A hand valve's bonnet must be pulled straight down onto a thin metal diaphragm, without being screwed round on it. Design the piece that does this. Heights are from the body's rim face, on which the diaphragm lies.

- Valve body, 316L: male M20 × 1 thread from 6.2 to 1.0 mm below the rim face.
- Bonnet: its flange is 18.8 mm across with a 0.3 mm edge bevel, and its top is 2.65 mm up. Above the flange the bonnet is up to 16 mm across.
- Load besides the clamping force: 270 N from the spindle and 192 N from the gas.
- Tightened with a spanner, and removable for service without seizing.
- Four foot screws stand 15.4 mm from the axis. A 3 mm hex key must get past to them.
- Air side only, -10 to 60 °C, in a cleanroom product.
- One per gas stick, 1,000 a year.

A union nut suits this: it turns, while the bonnet under it can be held still on the diaphragm.

The M20 × 1 thread overlaps the body's by 4.5 mm. Above it, a bore of 18.92 mm takes the bonnet's flange, and a 16.2 mm hole clears the rest of the bonnet by 0.1 mm all round. The step between the two bears on the flange over a ring 1 mm wide, and is backed by 2.35 mm of metal.

The outside is a hexagon of 22 mm across flats, 8 mm high, with its corners turned to 24.6 mm. That leaves 3.1 mm from the nut to the foot screws' axes, enough for the key. Just above the hexagon the section is least, 92 mm², so 462 N gives 5 MPa before clamping.

I turn it from 303 bar and mill the flats; this steel cuts fast and never meets the gas here. Stainless threads tend to seize on each other, so the nut is silver-plated.

The part in CadQuery (millimetres):

```python
"""Bonnet nut.

z = 0 is the nut's lower end, 5.5 mm below the body's rim face.
MANUAL_LIP (the rim face), NUT_Z and BONNET_Z are heights from the body's foot.
"""

import cadquery as cq

LEAD = 0.6
PLAY = 0.2
FOIL = 0.15
MANUAL_LIP = 25.5
NUT_Z, NUT_D, NUT_AF, NUT_H, NUT_HEX, NUT_TOP_D = 20, 24.6, 22, 10.5, 8, 21.8
NUT_THREAD_D, NUT_THREAD_PITCH, NUT_THREAD_END = 20, 1, 5
BONNET_Z = MANUAL_LIP + FOIL
BONNET_FLANGE = 2.5
PANEL_THREAD_D = 16


def minor(d, pitch):
    return round(d - 1.08 * pitch, 2)


hexagon = (
    cq.Workplane("XY")
    .polygon(6, NUT_AF, circumscribed=True)
    .extrude(NUT_HEX)
    .rotate((0, 0, 0), (0, 0, 1), 30)
)
top = (
    cq.Workplane("XY", origin=(0, 0, NUT_HEX))
    .circle(NUT_TOP_D / 2)
    .extrude(NUT_H - NUT_HEX)
    .faces(">Z")
    .edges()
    .chamfer(LEAD)
)

result = (
    cq.Workplane("XY")
    .circle(NUT_D / 2)
    .extrude(NUT_HEX)
    .edges("%CIRCLE")
    .chamfer(LEAD)
    .intersect(hexagon)
    .union(top)
)

# Diameters of the bore, each given with the height at which it ends.
for d, end in (
    (NUT_THREAD_D, NUT_THREAD_END),
    (minor(NUT_THREAD_D, NUT_THREAD_PITCH), BONNET_Z + BONNET_FLANGE - NUT_Z),
    (PANEL_THREAD_D + PLAY, NUT_H),
):
    result = result.cut(cq.Workplane("XY").circle(d / 2).extrude(end))
```
